A cross shaft drives the mast of a pallet robot along two racks. It is split at the middle; design one half, so that the same piece fits left and right. 400 a year.

Positions are from the mast's middle plane, outward, in mm:
- a coupling with 25 bore covers 0 to 35, its key centred at 19;
- on one side only, a reducer with a 25 hollow shaft has its key at 188. It rides on the shaft, and only a soft bush on its torque arm, 80 below the axis, keeps it from turning;
- a 6005 bearing sits at 385 to 397;
- a pinion with 25 bore fills 401 to 435, its key at 416. A washer on the shaft's end holds it.

All keys are 8 × 7 × 28, DIN 6885.

At peak the reducer gives 160 N·m, half to each pinion. The pitch radius is 40. The drive reverses at every pallet. The coupling must be able to take up end play.

Everything on this shaft has a 25 mm bore, so I keep one diameter and buy it finished: C45 bar, ground to h6. Only the ends are turned and the keyways milled.

Torsion is mild. 80 N·m on 25 mm gives 26 MPa. Of the keys, the reducer's is worked hardest: 160 N·m / 12.5 mm = 12.8 kN on 20 × 3.3 mm of straight flank, or about 190 MPa, which C45 bears.

Bending is not mild, and a bearing at each pinion is not enough for it. The torque arm pushes the shaft sideways with 160 N·m / 80 mm = 2 kN, at 203 mm from one bearing and 579 mm from the other. With only these two, that makes 300 N·m, or 196 MPa, and the keyway's end about doubles it to 390 MPa. The shaft turns, so this stress reverses, and C45 bears some 300 MPa of that at best. So I ask the mast's designer for a third 6005 bearing beside the reducer, at 124 to 136 mm, in a block that can take the whole 2 kN. The push then bends the shaft with 2 kN × 58 mm × 203 mm / 261 mm = 90 N·m at most: 59 MPa, or about 120 MPa at the keyway. The drive must not run without this bearing. The shaft is ready for it: at that place it is ground to h6 and has no keyway. On the reducer's side, the coupling's key goes in after the shaft has passed the bearing.

The shaft runs from 1 to 435 mm. The missing millimetre leaves a 2 mm gap between the halves, in which they can slide to take up end play. The outer end is level with the pinion's face, and has an M8 thread, 14 mm deep, for the washer's screw.

Three keyways, 4 mm deep, lie in one line at 19, 188 and 416 mm. The middle one stays empty on the side without a reducer. That costs one short cut, and saves a second part number.

CAD program (build123d, mm):

```python
"""Half shaft."""

from build123d import *

DOWN = (0, 0, -1)
FOOT = (Align.CENTER, Align.CENTER, Align.MIN)
PITCH = {3: 0.5, 4: 0.7, 5: 0.8, 6: 1, 8: 1.25, 10: 1.5, 12: 1.75, 16: 2}  # ISO 261
LEAD_IN = 0.5
RAIL_Y = 360
ROLLER_GAP = 3
SIDE_OUT = RAIL_Y - ROLLER_GAP
SHAFT_D = 25  # h6 all along: beside the reducer, a third bearing must sit at 124 to 136
SHAFT_THREAD = 14
BLOCK_T = 40
PINION_GAP = 4
PINION_L = 34
PINION_Y = SIDE_OUT + BLOCK_T + PINION_GAP
SHAFT_HALF = PINION_Y + PINION_L  # the washer seats on the shaft; the halves slide in the coupling to take up the end play
KEY_W = 8
KEY_L = 28
KEY_SEAT = 4
GEARBOX_Y = -188
KEYS = (19, -GEARBOX_Y, PINION_Y + 15)  # for the coupling, the reducer and the pinion


def facing(point, way, x=None):
    """The place at point whose z axis points along way."""
    return Plane(origin=point, x_dir=x, z_dir=way).location


def holes(points, way, d, depth):
    """Plain holes that go in along way."""
    with Locations(*[facing(p, way) for p in points]):
        Cylinder(d / 2, depth, align=FOOT, mode=Mode.SUBTRACT)


def tapped(points, way, m, depth):
    """Blind threads, drilled three pitches deeper."""
    holes(points, way, m, depth)
    holes(points, way, m - PITCH[m], depth + 3 * PITCH[m])


with BuildPart() as p:
    with Locations((0, 0, 1)):
        Cylinder(SHAFT_D / 2, SHAFT_HALF - 1, align=FOOT)
    chamfer(p.edges().filter_by(GeomType.CIRCLE), LEAD_IN)
    with BuildSketch(Plane.YZ.offset(SHAFT_D / 2 - KEY_SEAT)), Locations(*[(0, z) for z in KEYS]):
        SlotOverall(KEY_L, KEY_W, rotation=90)
    extrude(amount=KEY_SEAT, mode=Mode.SUBTRACT)
    tapped([(0, 0, SHAFT_HALF)], DOWN, 8, SHAFT_THREAD)

result = p.part
```
